This part houses the sprung gate contact of a thyristor and insulates it from the copper round it, at up to 125 °C. It is held in a 7.0 mm bore, 4 mm deep, which continues below as a 7.5 mm hole down to the chip; a flat terminal foot closes the top. Measured down from that foot, the chip lies at 5.3 mm, and a spring of 3.3 mm outside diameter occupies 2.0 to 4.1 mm and pushes up with 3 N. A 3.4 mm plunger follows below the spring. A wire in 1 mm sleeving leaves radially, its centre 0.9 mm below the foot. The contact must stay together while it is handled before clamping. Output is 20,000 modules a year, with one each.

Heat and a constant spring load point to glass-filled PPS, injection moulded.

The cup is 5 mm tall, so it stops 0.3 mm above the chip. Its body is 6.8 mm across. Four small ribs on the upper 3 mm reach 7.2 mm and crush by 0.1 mm a side, which holds the cup without a tight tolerance on the whole diameter. They taper in at their lower ends, and the bottom edge has a 0.3 mm chamfer.

A 3.7 mm bore, 3 mm deep, guides the plunger and leaves a 2 mm roof as the spring's seat. A slot 1.4 mm wide at the top runs from the centre to one side through the roof and lets the sleeved wire out. Opposite it, a flat keeps the moulding gate's scar inside the round.

The part in CadQuery (millimetres):

```python
"""Gate cup, the way up that it is fitted.

z = 0 is its lower end, and its top at z = 5 meets the terminal foot.
BAR_Z to PAD_Z and COIL_Z are heights above the module's underside.
"""

import math

import cadquery as cq

BASE_T = 10
DRAFT = 1
SHUT_OFF = 3
STRAP_T = 3
PAD_LAP = 0.05  # lapped off each face of the copper strap under the chip
CERAMIC_T = 1.5
CHIP_T = 0.4
DISC_T, FOIL_T = 1, 0.3
PIECE_H, PIECE_CHAMFER = 4, 0.3
BAR_Z = BASE_T + CERAMIC_T
LOWER_Z = BAR_Z + STRAP_T - 2 * PAD_LAP
CHIP_Z = LOWER_Z + DISC_T + FOIL_T
GATE_Z = CHIP_Z + CHIP_T
PIECE_Z = GATE_Z + FOIL_T + DISC_T
PAD_Z = PIECE_Z + PIECE_H
CUP_D, CUP_PLAY, CUP_H, CUP_BORE, CUP_SLOT, CUP_FLAT = 7, 0.2, 5, 3.7, 1.4, 2.8
CRUSH_R, CRUSH_TIGHT, CRUSH_H = 0.4, 0.2, 3  # four crush ribs hold the cup in its seat
PLUNGER_H = 1
COIL_L = 2.1
HEAD_H = 0.2
COIL_Z = GATE_Z + HEAD_H + PLUNGER_H
CUP_ROOF = PAD_Z - COIL_Z - COIL_L


def downward(z):
    return cq.Plane(origin=(0, 0, z), xDir=(1, 0, 0), normal=(0, 0, -1))


def cup_slot():
    return (
        cq.Workplane(downward(CUP_H))
        .center(-CUP_D / 2, 0)
        .slot2D(CUP_D + CUP_SLOT, CUP_SLOT)
        .extrude(CUP_ROOF, taper=SHUT_OFF)
    )


def crush_ribs():
    rib_z = CUP_H - CRUSH_H
    rib = (
        cq.Workplane("XZ")
        .polyline([
            (0, rib_z - 2 * CRUSH_R),
            (CRUSH_R / 4, rib_z - 2 * CRUSH_R),
            (CRUSH_R, rib_z),
            (CRUSH_R, CUP_H),
            (0, CUP_H),
        ])
        .close()
        .revolve(360, (0, 0), (0, 1))
        .val()
    )
    return (
        cq.Workplane("XY")
        .polarArray((CUP_D + CRUSH_TIGHT) / 2 - CRUSH_R, 45, 360, 4)
        .eachpoint(lambda loc: rib.moved(loc))
    )


# a flat for the moulding gate's scar
flat = (
    cq.Workplane("XZ")
    .polyline([
        (CUP_FLAT, 0),
        (CUP_FLAT + CUP_H * math.tan(math.radians(DRAFT)), CUP_H),
        (CUP_D, CUP_H),
        (CUP_D, 0),
    ])
    .close()
    .extrude(CUP_D, both=True)
)

cup = (
    cq.Workplane("XY")
    .circle((CUP_D - CUP_PLAY) / 2)
    .extrude(CUP_H)
    .faces("<Z")
    .edges()
    .chamfer(PIECE_CHAMFER)
    .union(crush_ribs())
    .cut(cq.Workplane("XY").circle(CUP_BORE / 2).extrude(CUP_H - CUP_ROOF))
    .cut(cup_slot())
    .cut(flat)
)

result = cup
```
